This bar locks ten drawers, five on each side of an upright. 4,000 a year.

Datum: the lock's axis, on the upright's centre line. A crank pin, 7.5 mm in diameter at its root and 7.1 mm at the bar, circles it at 9 mm radius. Half a turn, top to bottom, locks. The bar must follow it both ways, and has 20 mm of room above the axis.

It runs inside a channel 37 mm wide inside and 42 mm outside. Both flanges have slots 5 mm wide for whatever reaches out.

Drawer sides are 34.2 mm either side of centre. Each has a catch 9 mm proud, centred 66, 215, 364, 513 and 665.5 mm below the axis. The slots run from 6 mm below to 34 mm above each catch's centre. From 12 mm above it upward they are open to the channel's rear, where the bar goes in, raised; two screws across the channel then keep it in, 0.5 mm behind it. Raised, the bar must clear catches 27 mm high at their base. A locked drawer pulls with 300 N, square to the bar's face.

Everything lies in one plane, so this is a flat profile: S235, 4 mm thick, cut by laser and zinc plated. It has 0.5 mm each side in the 5 mm slots, and the 36 mm width has the same in the channel.

The slots are 40 mm high and the stroke is 18 mm. Fingers 18 mm high leave 2 mm at each end. They reach 31.5 mm from centre, so they lap the catches by 6.3 mm and stay 2.7 mm off the drawer sides. Raised, their undersides are 14 mm above the catches' centres, just over the 13.5 mm needed.

The flange backs a finger 21 mm out. With 300 N at the tip, the bending is 300 x 10.5 / 48 = 66 MPa.

At the head, a cross slot 7.7 mm high lets the pin swing sideways while it drives the bar up and down. The head ends 9 mm above the pin, so it rises to 18 mm above the axis, 2 mm under the limit.

CAD program (FreeCAD, mm):

```python
"""Double bar. Lock bar, its origin on the crank pin; driven down, it sets a finger before each drawer's catch."""

import FreeCAD as App
import Part
from FreeCAD import Vector

TUBE_FACE = 40
BAY_H = 800
FRAME_H = BAY_H + 2 * TUBE_FACE
CARRIER_T = 2.5
CARRIER_PROUD = 1
CARRIER_W = TUBE_FACE + 2 * CARRIER_PROUD
ROWS, ROW_PITCH, GAP = 4, 149, 2.5
SHALLOW_H = 110
DEEP_H = 159
BOX_RISE = 20  # the floor above the front's lower edge
TALL_Z = TUBE_FACE + GAP
SHORT_Z = [TUBE_FACE + BAY_H - (i + 1) * ROW_PITCH for i in range(ROWS)]
LOCK_Z = FRAME_H - TUBE_FACE / 2
THROW = 9
PIN_D = 7.5
PIN_Z = LOCK_Z + THROW
BAR_T = 4
BAR_HEAD = 9
BAR_PLAY = 0.5
BAR_W, YOKE_H = CARRIER_W - 2 * (CARRIER_T + BAR_PLAY), PIN_D + 0.2  # the pin tapers, and has 0.6 of play in its slot
FINGER_X, FINGER_H, FINGER_UP = 31.5, 18, 14  # unlocked, a finger stands FINGER_UP above the middle of its catch
CATCH_DROP = 27
CATCH_Z = [z + BOX_RISE + SHALLOW_H - CATCH_DROP for z in SHORT_Z] + [TALL_Z + BOX_RISE + DEEP_H - CATCH_DROP]
FINGER_Z = [z + FINGER_UP for z in CATCH_Z]

fingers = [
    Part.makeBox(2 * FINGER_X, FINGER_H, BAR_T, Vector(-FINGER_X, z - PIN_Z, 0))
    for z in FINGER_Z
]

x, r = THROW + 2 * BAR_PLAY, YOKE_H / 2
yoke_wire = Part.Wire([
    Part.LineSegment(Vector(-x, -r, 0), Vector(x, -r, 0)).toShape(),
    Part.Arc(Vector(x, -r, 0), Vector(x + r, 0, 0), Vector(x, r, 0)).toShape(),
    Part.LineSegment(Vector(x, r, 0), Vector(-x, r, 0)).toShape(),
    Part.Arc(Vector(-x, r, 0), Vector(-x - r, 0, 0), Vector(-x, -r, 0)).toShape(),
])
yoke = Part.Face(yoke_wire).extrude(Vector(0, 0, BAR_T))

bar = Part.makeBox(
    BAR_W, BAR_HEAD + PIN_Z - FINGER_Z[-1], BAR_T, Vector(-BAR_W / 2, FINGER_Z[-1] - PIN_Z, 0)
)
bar = bar.multiFuse(fingers).removeSplitter()
upright = [e for e in bar.Edges if abs(e.tangentAt(e.FirstParameter).z) > 0.99]
bar = bar.makeFillet(BAR_T / 2, upright)
bar = bar.cut(yoke)  # the pin drives it both ways

result = bar
Part.show(result)
```
